- Lower body cover of a wheeled indoor robot, white, wiped daily; 400 a year.
- Datum: floor, midway between the drive wheels; y runs to the rear.
- It hangs on a steel plate at z 742, 258 x 232 mm, centred at y -42. Four M5 nuts at x ±93, y -126 and 42.
- It is lowered over a column with a 188 x 134 mm plate, centred at y -40.
- The chassis plate, 532 x 560 mm, centred at y 13.5, z 92 to 97, draws out downward. A floor cover ends at z 73.5.
- An upper cover lies over it. Its inside at z 745 is 308 mm wide, from y -180 to 98.
- A rear door closes an opening 230 x 208 mm, centred at z 212.
- A scanner needs a free view from z 165 to 207, round the front to y -99.
- Plugs up to 50 mm wide reach in through the upper cover's front, from z 280 to 640.
- The moulding press takes 500 mm.

From hanging plate to floor cover the part is 670 mm high, and it has to clear a 560 mm chassis plate. That is beyond the press. I vacuum form it in one piece of ABS over a male tool: one tool, no seams, and the taper from 546 mm at the hem to about 303 mm at the top lets it off.

Only the inside is exact, and the wall stays thickest near the top. So the nominal wall is 3 mm, and the upper part is set in by 2 mm, which leaves room under the upper cover for a thicker wall.

The top turns in as a flange, faced to thickness, that rests on the plate with four 5.5 mm holes. Its 230 x 205 mm opening passes the column's plate.

All other openings are routed: the door's window, a 42 mm slot round the front with round ends, and a window 56 mm wide from z 268 to 722 for the plugs and their leads. The hem is cut at z 75, leaving a 1.5 mm gap to the floor cover.

The part in CadQuery (millimetres):

```python
"""Skirt. Formed in one piece over a male tool; its top is a flange that is faced to thickness and lies on the hip plate."""

import math
import cadquery as cq

FORMED_WALL = 3
SKIRT = ((60, 273.5, -274, 302), (100, 272, -272, 299), (165, 263, -264, 280), (285, 231, -252, 234), (430, 190, -231, 176), (620, 161, -206, 126), (720, 155, -187, 104), (785, 150, -166, 85), (830, 133, -147, 63), (872, 102, -128, 40))
SKIRT_RELIEF = (0, 0, 0, 0, 1, 2, 2, 2, 2, 2)
UNDERSKIRT = tuple((z, half - relief, front + relief, back - relief) for (z, half, front, back), relief in zip(SKIRT, SKIRT_RELIEF))
HEM_Z = 75
HIP_Z = 745
HIP_Y = -42  # middle of the hips and of the waist
SLOT_LOW, SLOT_H, SLOT_END = 165, 42, -99  # the lidar's slot, and the y of its ends
SERVICE_WINDOW = (56, 268, 722)  # behind the apron: width, from z, to z
DOOR_W = 230
DOOR_H = 208
DOOR_Z = 212
HIP_OPENING = (230, 205)
HIP_SCREWS = [(sx * 93, HIP_Y + sy * 84) for sx in (-1, 1) for sy in (-1, 1)]


def blend(rows, x):
    """The values between rows at x, on curves that pass through the rows and never overshoot them."""
    k = min(max(sum(r[0] <= x for r in rows) - 1, 0), len(rows) - 2)
    step = rows[k + 1][0] - rows[k][0]
    t = (x - rows[k][0]) / step

    def slope(i, j):
        p, q = ((rows[m + 1][j] - rows[m][j]) / (rows[m + 1][0] - rows[m][0]) for m in (max(i - 1, 0), min(i, len(rows) - 2)))
        return 2 * p * q / (p + q) if p * q > 0 else 0

    return [(1 + 2 * t) * (1 - t) ** 2 * rows[k][j] + t * (1 - t) ** 2 * step * slope(k, j) + t * t * (3 - 2 * t) * rows[k + 1][j] + t * t * (t - 1) * step * slope(k + 1, j) for j in range(1, len(rows[0]))]


def on_skirt(z, turn, out=0.0):
    """The point of the skirt at height z, turn degrees from the front, on a skin that stands out from it by so much."""

    def point(height, angle):
        width, front, back = blend(UNDERSKIRT, height)
        return cq.Vector(width * math.sin(math.radians(angle)), (front + back) / 2 - (back - front) / 2 * math.cos(math.radians(angle)), height)

    normal = (point(z, turn + 1) - point(z, turn - 1)).cross(point(z + 8, turn) - point(z - 8, turn))
    level = cq.Vector(normal.x, normal.y, 0)
    return point(z, turn) + level * (out * normal.Length / level.Length**2)


def cone(low, high, edge, out=0.0, step=32):
    """The skirt's body between two heights, with its top edge rounded."""
    count = max(round((high - low) / step), 1)
    heights = [low + (high - low) * i / count for i in range(count + 1)]
    rings = [[on_skirt(z, 191.25 + 22.5 * k, out) for k in range(16)] for z in heights]
    wires = [cq.Wire.assembleEdges([cq.Edge.makeSpline(ring, periodic=True, parameters=list(range(17)))]) for ring in rings]
    return cq.Workplane(obj=cq.Solid.makeLoft(wires)).faces(">Z").edges().fillet(edge)


def lidar_slots():
    """The lidar's slot, as it is routed from the front and from both sides."""
    middle, length = SLOT_LOW + SLOT_H / 2, 102
    front = cq.Workplane("XZ", origin=(0, -130, middle)).rect(400, SLOT_H).extrude(160).edges("|Y").fillet(4)
    sides = cq.Workplane("YZ", origin=(0, SLOT_END - length / 2, middle)).slot2D(length, SLOT_H).extrude(280, both=True)
    return front, sides


def skirt_cuts():
    """The opening at the top, the service window and the hatch's window."""
    width, low, high = SERVICE_WINDOW
    opening = cq.Workplane("XY", origin=(0, HIP_Y, HIP_Z - 6)).rect(*HIP_OPENING).extrude(12).edges("|Z").fillet(90)
    service = cq.Workplane("XZ", origin=(0, -150, (low + high) / 2)).rect(width, high - low).extrude(150).edges("|Y").fillet(12)
    hatch = cq.Workplane("XZ", origin=(0, 150, DOOR_Z)).rect(DOOR_W, DOOR_H).extrude(-200).edges("|Y").fillet(12)
    return opening, service, hatch


def skirt_room():
    return cone(HEM_Z - 12, HIP_Z - FORMED_WALL, 9 - FORMED_WALL, out=-FORMED_WALL)


below_hem = cq.Workplane("XY", origin=(0, 0, HEM_Z)).rect(800, 800).extrude(-30)
screw_holes = cq.Workplane("XY", origin=(0, 0, HIP_Z)).pushPoints(HIP_SCREWS).circle(5.5 / 2).extrude(4, both=True)

result = cone(HEM_Z - 10, HIP_Z, 9).cut(skirt_room()).cut(below_hem)
for cut in (*skirt_cuts(), screw_holes, *lidar_slots()):
    result = result.cut(cut)
```
